A motor's angle is read by a chip that faces a small magnet on the end of the shaft. This part carries that magnet.

Requirements, with distances from the shaft's end face:
- Shaft: hardened steel, 8 mm across at its end, with a reamed hole of 4 mm diameter and 4.5 mm depth, and below it an M3 thread for the tool that lowers and draws the rotor. The joint is glued.
- Magnet: a disc 6 mm across and 2.5 mm thick, magnetised across its diameter, also glued.
- The magnet's outer face must stand 3.3 mm beyond the shaft's end, which leaves 1 mm to the chip.
- The magnet must run true to the shaft, and the steel should draw off little of its field.
- It is fitted once the shaft is in place, through a fixed opening of 12.5 mm.
- Speed: 981 rpm at rated load. One per motor, 1,000 a year.

Steel right behind the magnet would short its field, so the cup is brass, which is not magnetic and turns easily. The stem is cut from the bar, and the pocket is then turned true to it in a collet, because any offset between the two shows up as an angle error.

The stem is 3.96 mm across and 4 mm long. That leaves 0.02 mm for glue all round it and 0.5 mm of the reamed hole beyond its end, so the cup always seats on its shoulder and the distance to the chip is set by metal. The glue goes thinly on the stem alone, to keep it out of the thread below.

The head is 8 mm across, like the shaft's end, and passes the opening easily. It is 3.3 mm long: a pocket 2.5 mm deep, which brings the magnet flush with the rim, and a floor of 0.8 mm that keeps it off the steel. The pocket is 6.05 mm wide, so the magnet drops in with a thin film of glue, and the wall round it is almost 1 mm.

The part in CadQuery (millimetres):

```python
"""Magnet cup, stem up. z = 0 is its rim and the magnet's outer face; the shaft's end face lies at z = 3.3.

SENSE_Z and SHAFT_Z are the heights of these two faces in the assembled motor.
"""

import cadquery as cq

LEAD = 0.3
SEAM = 0.15
SLIP = 0.04
SHAFT_Z = 19.3
CUP_D, STEM_D, STEM_L, SENSE_D, SENSE_T, SENSE_Z = 8, 4, 4, 6, 2.5, 16  # the magnet stands 1 over the chip

CUP_L, CUP_BORE = SHAFT_Z - SENSE_Z, SENSE_D + 0.05

cup = cq.Workplane("XY").circle(CUP_D / 2).extrude(CUP_L).faces("<Z").edges().chamfer(SEAM)
cup = cup.faces(">Z").workplane().circle((STEM_D - SLIP) / 2).extrude(STEM_L).faces(">Z").edges().chamfer(LEAD)
cup = cup.faces("<Z").workplane().hole(CUP_BORE, SENSE_T)
cup = cup.faces("<Z").edges(cq.selectors.RadiusNthSelector(0)).chamfer(LEAD)

result = cup
```
